The rotor of a five-vane dental air motor turns at about 22,000 rpm, both ways, and drives the handpiece directly. Heights run forward from the rear end of the chamber.

- Chamber: 16.5 mm long, bore 12.4 mm, its axis 0.7 mm off the rotor's. Aim for gaps of 0.04 mm at the near side and 0.03 mm at each end.
- End plates: 1 mm thick, with 4.1 mm holes.
- Bearings: 3 mm bore, pressed on; inner rings at −4.23 to −1.23 mm and 17.73 to 20.73 mm.
- Vanes: 0.95 mm thick, 4 mm high at mid-length, backs cut to suit; they stand out by up to 1.44 mm.
- Vane springs: 1 mm across, one per vane at mid-length, starting 1.1 mm from the axis.
- Drive dog: 3.02 mm bore, held by a 1 mm cross pin at 26.5 mm.
- Handpiece: pilot 2.994 to 2.998 mm across, ending at 34.2 mm.
- Air 0.3 MPa; torque 0.045 N m; steam at 135 °C. 5,000 a year.

Hub, journals and pilot are one piece of stainless 420, so they can be ground true to each other after hardening. The gaps give a hub 10.92 mm across and 16.44 mm long.

The vanes need slots down to 1.4 mm from the axis, but the shaft beside the hub has a radius of 1.85 mm. An 80 mm saw, plunged in at mid-length, solves this: its curved floor rises to 2.25 mm at the hub's ends and misses the shaft. The slots are 1 mm wide.

Between slots the necks are 0.84 mm wide away from the spring holes. A vane presses the slot's mouth with about 9 N: 9 × 4 mm / 1.9 mm³ = 19 MPa.

Each spring gets a 1.1 mm radial hole, drilled from outside.

Shoulders 3.7 mm across locate the bearings on 3.002 mm journals. The pilot is 2.996 mm, with a 15° lead of 1.2 mm for the handpiece.

The part in FreeCAD (millimetres):

```python
"""Rotor. Its z = 0 is the hub's rear end, 0.03 mm forward of the chamber's rear end."""

from math import radians, tan

import FreeCAD as App
import Part
from FreeCAD import Vector

SHOULDER_Z = 69
EDGE = 0.2
VALVE_FACE_Z = 34.6
PLATE_L = 7.7
BORE_D = 12.4
ECCENTRIC = 0.7
CYLINDER_L = 16.5
END_GAP = 0.03
SEAL_GAP = 0.04
END_T = 1
STEP_D = 3.7
JOURNAL_D = 3.002
BEARING_W = 3
SHIM_T = 0.2
BEARING_SHIFT = 0.03                                # the bearings' axial preload sets each inner ring so far outward of its outer ring
VANES, VANE_SLOT, SLOT_ROOT, VANE_SAW_D, POCKET_D, POCKET_ROOT = 5, 1, 1.4, 80, 1.1, 1.1
PILOT_D, PILOT_TO, PILOT_LEAD, PILOT_ANGLE = 2.996, 8.5, 1.2, 15
DOG_FROM = -1
CROSS_PIN_D = 1
CROSS_PIN_Z = 1.8
CYLINDER_Z = VALVE_FACE_Z + PLATE_L + END_T
COVER_Z = CYLINDER_Z + CYLINDER_L + END_T
REAR_BEARING_Z, FRONT_BEARING_Z, DOG_Z = CYLINDER_Z - END_T - SHIM_T - BEARING_W, COVER_Z + SHIM_T, SHOULDER_Z + DOG_FROM
ROTOR_D, ROTOR_L, ROTOR_Z = BORE_D - 2 * (ECCENTRIC + SEAL_GAP), CYLINDER_L - 2 * END_GAP, CYLINDER_Z + END_GAP
INNER_RING_ZS = (REAR_BEARING_Z - BEARING_SHIFT, FRONT_BEARING_Z + BEARING_SHIFT)
REAR_STEP, FRONT_STEP = INNER_RING_ZS[0] + BEARING_W - ROTOR_Z, INNER_RING_ZS[1] - ROTOR_Z
VANE_ANGLES = [360 / VANES * k - 90 for k in range(VANES)]


def solid(outline):
    """Revolves an outline of (diameter, z) that is closed along the axis."""
    points = [(0, outline[0][1]), *[(d / 2, z) for d, z in outline], (0, outline[-1][1])]
    wire = Part.makePolygon([Vector(0, -r, z) for r, z in points + points[:1]])
    return Part.Face(wire).revolve(Vector(0, 0, 0), Vector(0, 0, 1), 360)


ROTOR_ENDS = REAR_STEP - BEARING_W, SHOULDER_Z + PILOT_TO - ROTOR_Z
ROTOR_PIN_Z = DOG_Z + CROSS_PIN_Z - ROTOR_Z
ROTOR_REAR = [(JOURNAL_D - 2 * EDGE, ROTOR_ENDS[0]), (JOURNAL_D, ROTOR_ENDS[0] + EDGE), (JOURNAL_D, REAR_STEP),
              (STEP_D, REAR_STEP), (STEP_D, 0), (ROTOR_D, 0)]
ROTOR_FRONT = [(ROTOR_D, ROTOR_L), (STEP_D, ROTOR_L), (STEP_D, FRONT_STEP), (JOURNAL_D, FRONT_STEP),
               (JOURNAL_D, FRONT_STEP + BEARING_W), (PILOT_D, FRONT_STEP + BEARING_W + EDGE), (PILOT_D, ROTOR_ENDS[1] - PILOT_LEAD),
               (PILOT_D - 2 * PILOT_LEAD * tan(radians(PILOT_ANGLE)), ROTOR_ENDS[1])]

rotor = solid(ROTOR_REAR + ROTOR_FRONT)

vane_saw = Part.makeCylinder(VANE_SAW_D / 2, VANE_SLOT,
                             Vector(SLOT_ROOT + VANE_SAW_D / 2, -VANE_SLOT / 2, ROTOR_L / 2), Vector(0, 1, 0))
pocket = Part.makeCylinder(POCKET_D / 2, ROTOR_D, Vector(POCKET_ROOT, 0, ROTOR_L / 2), Vector(1, 0, 0))
for angle in VANE_ANGLES:
    rotor = rotor.cut(vane_saw.rotated(Vector(0, 0, 0), Vector(0, 0, 1), angle))
for angle in VANE_ANGLES:
    rotor = rotor.cut(pocket.rotated(Vector(0, 0, 0), Vector(0, 0, 1), angle))

cross_pin = Part.makeCylinder(CROSS_PIN_D / 2, 2 * STEP_D, Vector(-STEP_D, 0, ROTOR_PIN_Z), Vector(1, 0, 0))
rotor = rotor.cut(cross_pin)

result = rotor
Part.show(result)
```
